- Short shaft that hinges a robot's crank to its lower arm. Distances run from a seat inside the crank towards the arm.
- Crank: recess 132 mm across behind the seat, with six M10 tapped holes on 107 mm in the seat, and an 84 mm bore, chamfered 2 mm at the seat, running on to 46 mm. A reducer's end stands 29 mm behind the seat; its grease must not leak through.
- Arm: its face is at 53 mm, with a 60 mm shaft seal, 8 mm wide, in the mouth. Two 50 x 80 x 20 taper bearings follow from 62 mm, with 6 mm between them, then a 14 mm lock nut, M50x1.5.
- Load: up to 83 kN across the bearings' middle, reversing, at the drive's peak and the worst angle; 33 kN at its rated torque.
- One per robot, 200 robots a year.

Everything is round and coaxial, so this is a turned piece, in tempered 42CrMo4 because the load reverses. The highest bending is where the 50 mm journal starts: 83,000 x 23 / 12,270 = 156 MPa. A reversing load starts cracks in sharp corners, so the corner there has a radius of 0.8 mm, as have those where the track meets the pilot and the pilot meets the flange. It clears the cone's 1 mm corner and the bore's chamfer. The floor of the O-ring groove bends at 83,000 x 72 / 49,100 = 122 MPa, and its two corners have 0.4 mm, which the round cord doesn't reach. With only the 0.2 mm that a sharp tool leaves, the journal's corner would see about 3.2 times the plain stress, or 500 MPa at the peak. With 0.8 mm it sees about 2.4 times: 370 MPa at the peak, against a yield point of 550 in a bar this thick, and 150 MPa at the rated torque, against some 250 that the steel bears without end. So the bearings set the diameter and not strength.

A flange, 130 mm across and 14 mm thick, bolts to the seat from behind. With 10 mm screw heads it ends 24 mm back, 5 mm short of the reducer. Next comes an 83.96 mm pilot that fits the crank's bore closely and carries an O-ring groove against the grease. The pilot runs on to 51 mm, 2 mm short of the arm, so that pushing the crank up to the arm presses the seal in flush.

A 60 mm track for the seal ends in the shoulder for the first bearing. The journal is 50.02 mm, a light press for the cones, and stands 2 mm beyond the nut.

The model, in FreeCAD:

```python
"""Crank stub. z runs towards the arm, and the seat from which the brief measures is at z = -138 (CRANK_BACK)."""

import math
import FreeCAD as App
import Part
from FreeCAD import Vector

FIT = 0.04  # play of a pilot or pin, off the shaft
LIGHT_GRIP = 0.02
GROOVE_WIDE, GROOVE_DEEP = 4, 2.3  # for an O-ring of 3 mm cord, squeezed 23%
LEAD = 0.8  # lead-in of bores and shafts
CORNER, GROOVE_CORNER = 0.8, 0.4  # radius in the shaft's inside corners, against cracks; in those of the groove's floor
CLEAR = {3: 3.4, 4: 4.5, 5: 5.5, 6: 6.6, 8: 9, 10: 11, 12: 13.5, 16: 17.5, 24: 26}


def polar(r, angle):
    return r * math.cos(math.radians(angle)), r * math.sin(math.radians(angle))


def box(x0, y0, x1, y1):
    return [(x0, y0), (x1, y0), (x1, y1), (x0, y1)]


def ring(z, count, circle, start=0):
    """Places evenly spaced on a pitch circle."""
    return [Vector(*polar(circle / 2, start + 360 * k / count), z) for k in range(count)]


TAPER_50 = (50, 80, 20)
NUT_50 = (50, 1.5, 70, 14)
STUB_EAR = (-85, -5)
CRANK_BACK = -138
STUB_FLANGE = 130
STUB_PILOT = 84
STUB_SCREWS = (6, 107, 0)


def broken(points, size=LEAD):
    """A half section with a chamfer on each square outside corner."""
    out = []
    for before, here, after in zip(points[-1:] + points, points, points[1:] + points[:1]):
        a = Vector(*here, 0) - Vector(*before, 0)
        b = Vector(*after, 0) - Vector(*here, 0)
        if here[0] and a.cross(b).z / (a.Length * b.Length) > 0.99:
            c = min(size, a.Length / 2.5, b.Length / 2.5)
            for way in (a * (-c / a.Length), b * (c / b.Length)):
                out.append((here[0] + way.x, here[1] + way.y))
        else:
            out.append(here)
    return out


def section(points):
    """A half section (radius, height), to be turned about z."""
    corners = [Vector(r, 0, z) for r, z in points]
    return Part.Face(Part.makePolygon(corners + corners[:1]))


def turned(points):
    return section(points).revolve(Vector(0, 0, 0), Vector(0, 0, 1), 360)


def stepped(start, *steps):
    """A half section from steps (diameter, z of its upper end)."""
    points, z = [], start
    for d, end in steps:
        points += [(d / 2, z), (d / 2, end)]
        z = end
    return broken(points + [(0, z), (0, start)])


def round_edges(solid, *places):
    """The edges of a turned piece at places (diameter, z)."""
    return [edge for edge in solid.Edges if isinstance(edge.Curve, Part.Circle)
            and any(math.dist((2 * edge.Curve.Radius, edge.Curve.Center.z), place) < 0.01 for place in places)]


STUB_CONE, STUB_SPACER = STUB_EAR[0] + 9, 6
STUB_NUT = STUB_CONE + 2 * TAPER_50[2] + STUB_SPACER
STUB_END = STUB_NUT + NUT_50[3] + 2
CRANK_STUB = stepped(CRANK_BACK - 14, (STUB_FLANGE, CRANK_BACK), (STUB_PILOT - FIT, STUB_EAR[0] - 2), (60, STUB_CONE), (TAPER_50[0] + LIGHT_GRIP, STUB_END))
STUB_GROOVE = (STUB_PILOT - 2 * GROOVE_DEEP, CRANK_BACK + 13, CRANK_BACK + 13 + GROOVE_WIDE)
STUB_CORNERS = [(STUB_PILOT - FIT, CRANK_BACK), (60, STUB_EAR[0] - 2), (TAPER_50[0] + LIGHT_GRIP, STUB_CONE)]  # at flange, track and journal

root, low, high = STUB_GROOVE
stub = turned(CRANK_STUB)
stub = stub.cut(turned(box(root / 2, low, STUB_PILOT, high)))
stub = stub.makeFillet(CORNER, round_edges(stub, *STUB_CORNERS))
stub = stub.makeFillet(GROOVE_CORNER, round_edges(stub, (root, low), (root, high)))
# the screw holes go right through the flange, 1 mm past each face
stub = stub.cut([Part.makeCylinder(CLEAR[10] / 2, 14 + 2, at) for at in ring(CRANK_BACK - 14 - 1, *STUB_SCREWS)])

result = stub
Part.show(result)
```
